- Stores energy on the 390 V DC bus of a mains power supply, and feeds the output stage while the mains is missing.
- The output stage draws 550 W. It must run for 10 ms while the bus falls from its ripple trough, about 380 V, to 310 V. This holds for a capacitor 20% under its nominal value.
- Two round board holes of 2 mm, 10 mm apart; the board is 1.6 mm thick.
- Room, from the midpoint between the holes: a circuit card 14.4 mm to one side, with the ends of its header pins standing 1.2 mm out of it toward the capacitor, a choke 15 mm behind, live heat sink fins 48 mm above the board.
- Air around it up to about 55 °C.
- One per supply, 20,000 a year.

The ride-through sets the value. With 330 µF nominal, the worst part has 264 µF: ½ × 264 µF × (380² − 310²) = 6.4 J, which lasts 11.6 ms at 550 W. The next value down, 270 µF, would give 9.5 ms and fail.

I buy an aluminium electrolytic rated 450 V, for margin over the 390 V bus, and 105 °C. The can is 25 mm across and 45 mm tall. That leaves 1.9 mm to the card, but only 0.8 mm to the ends of its header pins, 2.5 mm to the choke and 3 mm under the fins. The pin ends are too near: a 25 mm can may measure 26 mm over its sleeve, which leaves 0.3 mm, and a sharp end can pierce the sleeve. The board's two holes must move 1 mm away from the card, where there is room; that leaves 1.3 mm with the widest can. A lower can, 30 mm across, would touch the card.

Two snap-in leads, 1.7 mm thick and 10 mm apart, fit the 2 mm holes and come through the board for soldering.

The part in OpenSCAD (millimetres):

```openscad
// Bulk capacitor.

$fn = 96;

TIP_R = 1;
BOARD_T = 1.6;
BULK_D = 25;
BULK_H = 45;
// Snap-in: diameter and places of the leads, in the order of their numbers
PINS = [1.7, [[5, 0], [-5, 0]]];
eps = 0.01;

module leads(top) {
    diameter = PINS[0];
    places = PINS[1];
    for (p = places)
        translate([p[0], p[1], -BOARD_T - 1.5])
            cylinder(d = diameter, h = top + BOARD_T + 1.5);
}

module can() {
    rotate_extrude()
        intersection() {
            offset(r = TIP_R) offset(delta = -TIP_R)
                translate([-BULK_D / 2, 0])
                    square([BULK_D, BULK_H]);
            square([BULK_D, BULK_H]);
        }
}

module capacitor() {
    union() {
        can();
        leads(eps);  // the leads run slightly into the can
    }
}

capacitor();
```
